The reducer of a robot's wrist is bought without an input shaft. This part carries its cam and the belt pulley that drives it.

Heights are from the reducer's output face, toward the belt.
- Front bearing 10 × 15 × 3, from −3 to 0.
- The reducer's output has a 28 mm window from 0 to 6.
- Cam: 15 mm bore, from 6.5 to 11; four M3 threads on a 21 mm circle, open to the front.
- Rear bearing 12 × 21 × 5, from 11.5 to 16.5.
- Seal lip for a 12 mm shaft, between 17 and 20.
- Pulley: 12 mm bore, 7.5 mm wide, centred at 24.5, held by an M3 set screw.
- Both bearings are tight in their housings. They take the cam's thrust, about 34 N at the joint's peak of 18 N m, and must not be squeezed endwise between shaft and housings.
- 4,250 rpm, about 1 N m at peak, belt pull up to 100 N. Grease up to the lip.
- Make 1,500 a year.

The lip rubs at π × 0.012 × 4,250/60 = 2.7 m/s, so its track must be hard and smooth. I turn the shaft from 42CrMo4, induction harden that track, and grind the three seats between centres so that they run true together. For that each end has a centre hole, 2 mm with a 60° mouth of 4.25 mm.

- **Seats:** 9.99, 14.99 and 11.99 mm for front bearing, cam and rear end. The bearings slide on, with 0.01 mm of play. But the belt's pull stands still while their inner rings turn, so on that play alone these would creep on the shaft, by π × 0.01 = 0.03 mm a turn, and wear its seats. I have both bonded to clean seats with a little retaining compound, which cures with the shaft free endwise. Whoever takes the shaft out again renews both bearings.
- **End float:** the rear shoulder is at 11.4 mm, which leaves 0.1 mm to the bearing, so the two are not squeezed. The cam's thrust, 2 × 18/0.0432 × 0.07 × tan 30° = 34 N, is light for either.
- **Flange:** 27 mm across and 2.5 mm thick, with four 3.4 mm holes. It turns inside the 28 mm window and clamps the cam from the front.
- **Flat:** 1 mm deep from 22.7 mm onward, for the set screw, whose seat starts at 23 mm. The lip slides on over the flat, and a square end would meet it with a step 1 mm high, which can cut it. So a 30° slope leads from the flat up to the full round, from 22.7 back to 21 mm, and its edges are rounded with an oilstone after grinding. It starts beyond the lip, whose track stays round.

The belt pulls 10.5 mm outside the rear bearing's middle: 100 × 10.5 / (π × 12³/32) = 6 MPa, which is low.

CAD program (OpenSCAD, mm):

```openscad
// Input shaft 5.

$fn = 96;
eps = 0.01;

// ultra-flat simple unit 17
cam = 6.5;
pilot_bore = 15;
in_pcd = 21;
in_n = 4;
in_clear = 3.4;  // clearance hole for M3

// input 5
shaft_d = 12;
key_top = 5;
set_m = 3;
flange_d = 27;
flange_t = 2.5;
belt = 24.5;
end = 28;
front_d = 10;
front_w = 3;
float = 0.1;

cover_foot = 11.5;  // the rear bearing starts at the cover's foot
SMALL_PLAY = 0.01;  // under the two bearings, retaining compound fills it

// centre holes: drill, mouth, depth
drill = 2;
mouth = 4.25;
deep = 4;
RAMP = tan(30);  // of the centre holes' mouths, and of the slope at the flat's end

// Ground: the front journal, the cam's pilot, and the track for rear bearing, lip and pulley.
front = front_d - SMALL_PLAY;
pilot = pilot_bore - SMALL_PLAY;
track = shaft_d - SMALL_PLAY;
start = -front_w;
flange = cam - flange_t;
shoulder = cover_foot - float;
flat = belt - set_m / 2 - 0.3;

outside = [
    [front_d - 0.6, start], [front, start + 0.3], [front, 0],
    [shaft_d, 0], [shaft_d, flange],
    [flange_d, flange], [flange_d, cam],
    [pilot, cam], [pilot, shoulder - 0.3], [pilot_bore - 0.6, shoulder],
    [track, shoulder], [track, end - 1], [shaft_d - 1, end]
];

// A round body about z from its profile (diameter, z).
module turned(profile) {
    rotate_extrude()
        polygon([for (p = profile) [p[0] / 2, p[1]]]);
}

module shaft_holes() {
    for (k = [0 : in_n - 1])
        rotate([0, 0, 360 * k / in_n])
            translate([in_pcd / 2, 0, flange - eps])
                cylinder(d = in_clear, h = flange_t + 2 * eps);
}

// flat for the pulley's set screw, with a slope for the lip that slides on over it
module set_screw_flat() {
    x = key_top;
    beyond = end + 1;
    rotate([90, 0, 0])
        linear_extrude(2 * shaft_d, center = true)
            polygon([[x, flat], [x + 2, flat - 2 / RAMP], [x + 2, beyond], [x, beyond]]);
}

// Opens upwards at z = 0.
module centre_hole() {
    turned([
        [0, eps], [mouth, eps], [mouth, 0],
        [drill, (drill - mouth) / 2 / RAMP],
        [drill, -deep], [0, -deep - 0.3 * drill]
    ]);
}

difference() {
    turned(concat(outside, [[0, end], [0, start]]));
    shaft_holes();
    set_screw_flat();
    // centre holes, for grinding
    translate([0, 0, start]) rotate([180, 0, 0]) centre_hole();
    translate([0, 0, end]) centre_hole();
}
```
